Downforce springs hook onto the cast iron arms of a planter unit, and their pins would wear the iron. This part lines each hole.

- Hole in the arm: 18 mm, through 14 mm of iron on some arms and 17.5 mm on others. One part must suit both.
- Outer face round the hole: flat, 29 mm across.
- Spring pin: 12 mm, put in and taken out by hand.
- Load: up to 4.1 kN across the pin, which rocks a little as the arm moves.
- It must stay put with no pin fitted, and must not work inward.
- Wet, muddy service outdoors.
- Eight go on each unit and 400 units are built a year, so 3200.

With 3200 a year and a plain round shape, this is a bar-turned part in free-cutting steel, zinc plated against rust.

The outside is 18.05 mm, a 0.05 mm press in the 18 mm hole, so it holds without a pin. A chamfer 1 mm long leads it in. A flange 27 mm across and 1.5 mm thick lands on the flat face and stops it working inward.

The sleeve is 14 mm long. That ends flush in the thinner arm and 3.5 mm short in the thicker one, so one part serves both and nothing sticks out inside. The 12.5 mm bore lets a dirty 12 mm pin go in by hand. Pressure on the iron is 4100 / (18 × 14) = 16 MPa, which is light.

The model, in FreeCAD:

```python
"""Anchor bush."""

import FreeCAD as App
import Part
from FreeCAD import Vector

CHAMFER = 0.5
ANCHOR_D = 18
ANCHOR_BORE = 12.5
ANCHOR_L = 14
ANCHOR_FLANGE = 27
ANCHOR_LIP = 1.5
ANCHOR_FIT = ANCHOR_D + 0.05  # pressed in

r, bore = ANCHOR_FIT / 2, ANCHOR_BORE / 2

profile = Part.makePolygon(
    [
        Vector(bore, 0, -ANCHOR_L),
        Vector(r - CHAMFER, 0, -ANCHOR_L),
        Vector(r, 0, -ANCHOR_L + 2 * CHAMFER),
        Vector(r, 0, 0),
        Vector(ANCHOR_FLANGE / 2, 0, 0),
        Vector(ANCHOR_FLANGE / 2, 0, ANCHOR_LIP),
        Vector(bore, 0, ANCHOR_LIP),
        Vector(bore, 0, -ANCHOR_L),
    ]
)

result = Part.Face(profile).revolve(Vector(0, 0, 0), Vector(0, 0, 1), 360)
Part.show(result)
```
